Where a vacuum pump's drive shaft leaves its housing, two rubber lip seals need a track that can be renewed without scrapping the shaft.

With the pump-side end as zero:

- Shaft 37.98 mm diameter, 2,890 rpm.
- Clamped with 30 kN over 96 mm, between a steel disc and the coupling hub.
- Lip seals for a 50 mm shaft stand at 25.5 to 32.5 and at 72.3 to 79.3. Oil fills the space between them.
- The seals are pushed on over the coupling end.
- Vacuum at the pump end, atmosphere at the coupling end. No air may pass along the shaft under the sleeve: an O-ring of 37.5 × 2.5 is available.
- Number a year: 400.

The lips run at π × 0.05 × 48.2 = 7.6 m/s, so the track must be hard and smooth. 100Cr6 tube is turned and hardened through. The bore is then ground to 38 mm, and the 50 mm track plunge-ground without lead, as a spiral would pump oil past a lip.

The last 4 mm at the coupling end taper down by 3 mm on the diameter, so the seals slide on without a cut lip. The taper begins at 92 mm, well beyond the outer seal.

The O-ring sits in a recess at the pump end, 42 mm across and 3.5 deep. The 2.5 mm cord is squeezed into a 2.0 mm gap, about 20%. The ring of steel left round the recess has about 447 mm² of end face after its chamfers, and bears the 30 kN at 67 MPa.

CAD program (build123d, mm):

```python
"""Wear sleeve. The seals' track. An O-ring in its foot seals it on the shaft."""

from build123d import *

HOUSING_HALF = 170
PLATE_T = 21
COVER_AT = HOUSING_HALF + PLATE_T   # "_AT": along the shafts, from the middle of the housing
LANTERN_L = 311
MOTOR_AT = COVER_AT + LANTERN_L
STUB_D = 38
RELIEF_R = 0.8
GEAR_AT = 248
DISC_T = 2
SEAL_D = 50
SLEEVE_RECESS_D = 42
SLEEVE_RECESS = 3.5
HUB_L = 50
HUB_GAP = 26
MOTOR_SHAFT_L = 80
MOTOR_HUB_AT = MOTOR_AT - MOTOR_SHAFT_L
PUMP_HUB_AT = MOTOR_HUB_AT - HUB_GAP - HUB_L
WEAR_SLEEVE_L = PUMP_HUB_AT - GEAR_AT - DISC_T


def outline(points, plane=Plane.XY, r=0):
    """A closed outline on a plane, its corners rounded by r."""
    area = sum(a[0] * b[1] - a[1] * b[0] for a, b in zip(points, [*points[1:], points[0]]))
    with BuildSketch(plane) as sketch:
        Polygon(*(points if area > 0 else points[::-1]), align=None)
        if r:
            fillet(sketch.vertices(), r)
    return sketch.sketch


bore, outer, recess, length = STUB_D / 2, SEAL_D / 2, SLEEVE_RECESS_D / 2, WEAR_SLEEVE_L
with BuildPart() as sleeve:
    with BuildSketch(Plane.XZ) as half:
        add(outline([(bore, SLEEVE_RECESS), (recess, SLEEVE_RECESS), (recess, 0.7), (recess + 0.4, 0), (outer - 0.5, 0), (outer, 0.5), (outer, length - 4),
                     (outer - 1.5, length), (bore + 0.5, length), (bore, length - 0.5)]))
        fillet(half.vertices().sort_by_distance((recess, SLEEVE_RECESS, 0))[0], RELIEF_R)
    revolve(axis=Axis.Z)

result = sleeve.part
```
